- The seat on which one powered finger of a prosthetic hand stands, and from which a clinic can take it off from the palm side.
- Datum: the face under the finger's foot; lengths count from the knuckle axis, 5 mm above it, toward the back of the hand.
- The foot covers 15 mm across, from -3.5 to 8.5. Its keel is 5 mm wide, runs from -1.7 to 4.3 with 1.5 mm corners, and reaches 4.7 mm down. Both are phosphor bronze.
- An M3 x 10 grub screw runs through the keel, 2.5 mm below the datum.
- At 11 a round electrical socket of 3 mm, with a 1.5 mm key that reaches 2.4 mm from its centre toward the back of the hand, stands on the plate and ends at the datum.
- The plate lies 5 mm below the datum, with M2 threads at (5.5, 4.5) and (-5.5, 13.5).
- Room: 16.6 mm wide, from -3.8 to 17.8.
- Load: 50 N on the finger, 25 mm from its axis. Sweat gets in.
- 1,200 a year.

The finger's pull has to pass from a small keel into two M2 screws within 5 mm of height, so I mill the block from 7075. In sweat bare aluminium corrodes against the bronze keel and can jam it in its pocket. So after milling the block gets a sealed anodised coat of 10 µm, which takes about 0.005 mm off the keel's play on each side. The block's resistance to sweat is still to be tested. It is 16 x 21 x 5 mm.

The keel's pocket goes right through, with a chamfered mouth and 0.05 mm of play on each side as milled, 0.045 mm once it is coated. The hole for the grub screw is a plain 3.1 mm and ends blind, 10 mm from the front. The screw turns in the keel's thread and bears on that floor, which draws the keel against the front of the pocket. Its shank then sits in the block on both sides of the keel, so the finger can't lift. The screw's end can break the coat on the floor, so a dab of water-resistant grease goes there each time before the finger is fitted.

The M2 heads lie in counterbores 2.2 mm deep, because the foot covers the front one. The two screws stand on opposite sides of the pocket, one beside its rear end and one far behind it, to resist tipping. A keyed hole holds the electrical socket. The lower front corner has a small notch.

The model, in CadQuery:

```python
"""Knuckle block. Z = 0 is the knuckle axis, so the datum is at Z = -5; Y runs toward the back of the hand, X toward the little finger."""

import cadquery as cq

BLOCK_W, BLOCK_FRONT, BLOCK_BACK, BLOCK_TOP, BLOCK_BOTTOM = 16, -3.5, 17.5, -5, -10
NOTCH_W, NOTCH_H, NOTCH_DEPTH, NOTCH_R = 2.6, 2.2, 3, 1.3
BLOCK_SCREWS, BLOCK_HEAD_D, BLOCK_HEAD_H = [(5.5, 4.5), (-5.5, 13.5)], 4, 2.2
LEAD_HOLE_Y = 11
JACK_D = 3
JACK_KEY_D = 1.5
JACK_KEY_Y = 1.7
LOCK_Z, LOCK_LENGTH, LOCK_HOLE_D = -7.5, 10, 3.1  # the M3 grub screw that locks a digit
KEEL_W = 5
KEEL_FRONT = -1.7
KEEL_BACK = 4.3
KEEL_R = 1.5
KEEL_PLAY = 0.05  # as milled; the anodised coat takes 0.005 of it
LEAD_IN = 0.3


def keyhole():
    """The section of a digit's socket: round, with a rib that clocks it."""
    return (
        cq.Sketch()
        .push([(0, LEAD_HOLE_Y)])
        .circle(JACK_D / 2)
        .reset()
        .push([(0, LEAD_HOLE_Y + JACK_KEY_Y / 2)])
        .slot(JACK_KEY_Y, JACK_KEY_D, angle=90)
        .reset()
    )


def plain_block(screws):
    """The block with the keel's pocket, the keyhole and the screws' holes."""
    height = BLOCK_TOP - BLOCK_BOTTOM
    bottom = cq.Workplane("XY", origin=(0, 0, BLOCK_BOTTOM))
    pocket = (
        bottom.center(0, (KEEL_FRONT + KEEL_BACK) / 2)
        .rect(KEEL_W + 2 * KEEL_PLAY, KEEL_BACK - KEEL_FRONT + 2 * KEEL_PLAY)
        .extrude(height)
        .edges("|Z")
        .fillet(KEEL_R)
    )
    pocket_rim = cq.selectors.BoxSelector(
        (-KEEL_W, KEEL_FRONT - 1, BLOCK_TOP - 0.1),
        (KEEL_W, KEEL_BACK + 1, BLOCK_TOP + 0.1),
    )
    return (
        bottom.center(0, (BLOCK_FRONT + BLOCK_BACK) / 2)
        .rect(BLOCK_W, BLOCK_BACK - BLOCK_FRONT)
        .extrude(height)
        .cut(pocket)
        .edges(pocket_rim)
        .chamfer(LEAD_IN)
        .cut(bottom.placeSketch(keyhole()).extrude(height))
        .copyWorkplane(cq.Workplane("XY", origin=(0, 0, BLOCK_TOP)))
        .pushPoints(screws)
        .cboreHole(2 * 1.1, BLOCK_HEAD_D, BLOCK_HEAD_H)
    )


def lock_hole():
    """The grub screw bears on its floor."""
    return (
        cq.Workplane("XZ", origin=(0, BLOCK_FRONT + LOCK_LENGTH, LOCK_Z))
        .circle(LOCK_HOLE_D / 2)
        .extrude(2 * LOCK_LENGTH)
    )


notch = (
    cq.Workplane("XY", origin=(BLOCK_W / 2, BLOCK_FRONT, BLOCK_BOTTOM))
    .rect(2 * NOTCH_W, 2 * NOTCH_DEPTH)
    .extrude(NOTCH_H)
    .edges("|Z")
    .fillet(NOTCH_R)
)

result = plain_block(BLOCK_SCREWS).cut(notch).cut(lock_hole())
```
